- Passes the push of a swinging fork to a switch's steel cam.
- Stands square on the cam, which is 5 mm thick, 15 mm from the cam's axis.
- Fork: 5 mm thick, its near face 3 mm from the cam's face. Its opening is 22 mm wide, and the cam needs 14 mm of free travel within it.
- The fork slides a little along the pin's side as both turn.
- Worst load: 530 N sideways from the fork, if the cam jams while someone pulls hard on the handle.
- Must never work loose; it won't be replaced.
- Greased, indoors.
- 1,500 a year.

The 22 mm opening less 14 mm of free travel leaves an 8 mm pin. It stands 10.5 mm high: 3 mm of gap, 5 mm of fork and 2.5 mm to spare, so the fork can't slip off its end.

To make it permanent, I give it a 6 mm tail through the cam and rivet that over into a 9 mm head. The shoulder between the two diameters sets the pin square. Riveting needs soft steel, hence C10C, turned from bar and zinc plated.

The fork pushes 5.5 mm from the cam's face. If the tail alone took the bending, the stress would be 530 x 5.5 / 21.2 = 137 MPa. The shoulder takes part of it, so the soft steel is strong enough.

The part in CadQuery (millimetres):

```python
"""Drive pin."""

import cadquery as cq

HEAVY = 5
PIVOT_TAIL = 6
DRIVE_D = 8
FORK_GAP = 3

tail = PIVOT_TAIL
grip = HEAVY

spread, head = 1.5, 0.3 * tail

result = (
    cq.Workplane("XY")
    .circle(tail / 2)
    .extrude(-grip)
    .faces("<Z")
    .workplane()
    .circle(spread * tail / 2)
    .extrude(head)
    .union(cq.Workplane("XY").circle(DRIVE_D / 2).extrude(FORK_GAP + HEAVY + 2.5))
)
```
